- Shelf for the avionics of a spraying drone, lying on the hub's upper plate.
- The plate has a round opening of 132 in its middle, with the live plugs of a power board beneath.
- From the centre of that opening, four M3 screws hold the shelf at x = ±76.2, y = ±44.
- It carries a flight controller, 40 by 58, in the middle with its sockets at the two 40 mm ends; a power module, 28 by 42, at x = 50; and a receiver, 24 by 44, at x = -50. All are taped on and weigh 120 g together.
- Up to six leads of 2 to 4 mm go down at each end of the controller.
- It comes off whenever an arm is unplugged.
- 500 needed a year, in a closed but damp shell.

With live plugs underneath, the shelf should insulate. It also carries only 120 g, so strength decides nothing. I use 2 mm phenolic laminate and cut it by laser, holes and all, with no second operation.

At 166 by 102, with 6 mm corners, it reaches the four screws with about 7 mm of material outside their centres, and it bridges the 132 opening. The three modules lie side by side on it with 16 and 18 mm between them, enough for fingers and plugs.

Two slots, 44 by 12, lie 36 mm either side of the middle. Each begins 1 mm beyond the controller's end, so leads drop straight from its sockets into the hub and don't have to run round the shelf's edge. The slots are closed, so the leads tie the shelf to the hub: unplug them from the modules and let them down through the slots, and then four screws free it. Pull the battery's plug before all this: the power module's lead comes up live from the power board, and its loose end would hang over the plugs there.

The part in CadQuery (millimetres):

```python
"""Deck. Carries the flight controller over the upper plate's opening."""

import math
import cadquery as cq

GAP_ANGLES = range(30, 360, 60)  # between the arms
CLEAR = {3: 3.4, 4: 4.5, 5: 5.5, 6: 6.6}
PLATE_CORNER = 6
POST_R = 88
DECK_L, DECK_W, DECK_T = 166, 102, 2
DECK_SLOT, DECK_SLOT_Y = (44, 12), 36


def polar(r, degrees):
    return (r * math.cos(math.radians(degrees)), r * math.sin(math.radians(degrees)))


POST_HOLES = [polar(POST_R, angle) for angle in GAP_ANGLES]
DECK_HOLES = [p for p in POST_HOLES if abs(p[0]) > 1]

deck = (
    cq.Workplane("XY")
    .rect(DECK_L, DECK_W)
    .extrude(DECK_T)
    .edges("|Z")
    .fillet(PLATE_CORNER)
)
holes = cq.Workplane("XY").pushPoints(DECK_HOLES).circle(CLEAR[3] / 2).extrude(DECK_T)
slots = (
    cq.Workplane("XY")
    .pushPoints([(0, -DECK_SLOT_Y), (0, DECK_SLOT_Y)])
    .slot2D(*DECK_SLOT)
    .extrude(DECK_T)
)

result = deck.cut(holes).cut(slots)
```
